When a drop tester lets go of its carton, this spring throws the left support leaf down through 90 degrees. It should give about 20 Nm with the leaf closed and still push when it is open. It surrounds a fixed 35 mm shaft, with the leaf's underside 25 mm above the axis, and has 201 mm between two faces: the leaf's hub in front and a fixed anchor behind. Each has a 6.2 mm hole parallel to the shaft, 25.1 mm from its axis, 18 mm deep in the hub and 20 mm through the anchor. With the leaf closed they lie 49 and 15 degrees above the outboard horizontal. Seen from the front, the leaf closes anticlockwise. The anchor can be turned to wind the spring before it is fixed. Sixty a year.

Torque about a shaft in a narrow ring of space suits a torsion spring. I make it from 6 mm spring-steel wire, the largest that enters the holes easily, with a mean radius of 21.5 mm when the leaf is closed. That leaves 1 mm to the shaft and 0.5 mm to the leaf. With the leaf open the coil grows to 21.8 mm, which leaves 0.2 mm to the leaf.

With 17.7 turns the rate is about 5.5 Nm per radian, so 210 degrees of winding gives 20 Nm. Open, 120 degrees remain and it still gives 11 Nm. The model shows the spring already wound by the 210 degrees, so it must not be coiled as drawn: it would then lie in its holes without torque when the leaf is closed. Free, it needs 17.15 turns at a mean radius of 22.2 mm, over the same 177 mm of length. Bending stress is 945 MPa, or about 1055 MPa with the coil's curvature counted, which calls for good spring wire and stress relief after coiling.

The coil is right-handed, so closing the leaf winds it tighter. A 10 mm pitch keeps the turns 4 mm apart, so they don't rub. Each end kicks outward and then turns along the shaft into its hole, on a 12 mm bend radius.

The model, in CadQuery:

```python
"""Left spring, drawn as wound with the leaf closed. Closing the leaf winds it tighter.

The shaft's axis is Z, with the hub's end down; z = 0 lies 12 mm behind the hub's face.
"""

import math

import cadquery as cq

WIRE = 6
COIL_R = 21.5
COIL_PITCH = 10
COIL_ANGLE = 17 * 360 + 264
HOOK_KICK = 13
HOOK_L = 27
HOOK_R = 12
COIL_H = COIL_PITCH * COIL_ANGLE / 360
side = -1

coil = cq.Wire.makeHelix(COIL_PITCH, COIL_H, COIL_R, lefthand=side > 0).Edges()[0]


def hook(end, way):
    """Kick out along the coil's tangent, then bend parallel to its axis."""
    start = coil.positionAt(end)
    tangent = coil.tangentAt(end)
    out = cq.Vector(tangent.x, tangent.y, 0).normalized() * way
    along = cq.Vector(0, 0, way)
    corner = start + out * HOOK_KICK
    points = [
        start,
        corner - out * HOOK_R,
        corner + (along - out) * (HOOK_R * (1 - math.sqrt(0.5))),
        corner + along * HOOK_R,
        corner + along * HOOK_L,
    ]
    # both hooks run upwards, like the coil
    if way < 0:
        points.reverse()
    return [
        cq.Edge.makeLine(points[0], points[1]),
        cq.Edge.makeThreePointArc(points[1], points[2], points[3]),
        cq.Edge.makeLine(points[3], points[4]),
    ]


lower = hook(0, -1)
upper = hook(1, 1)
path = cq.Wire.assembleEdges(lower + [coil] + upper)

result = (
    cq.Workplane("XY", origin=lower[0].startPoint().toTuple())
    .circle(WIRE / 2)
    .sweep(path, transition="transformed")
)
```
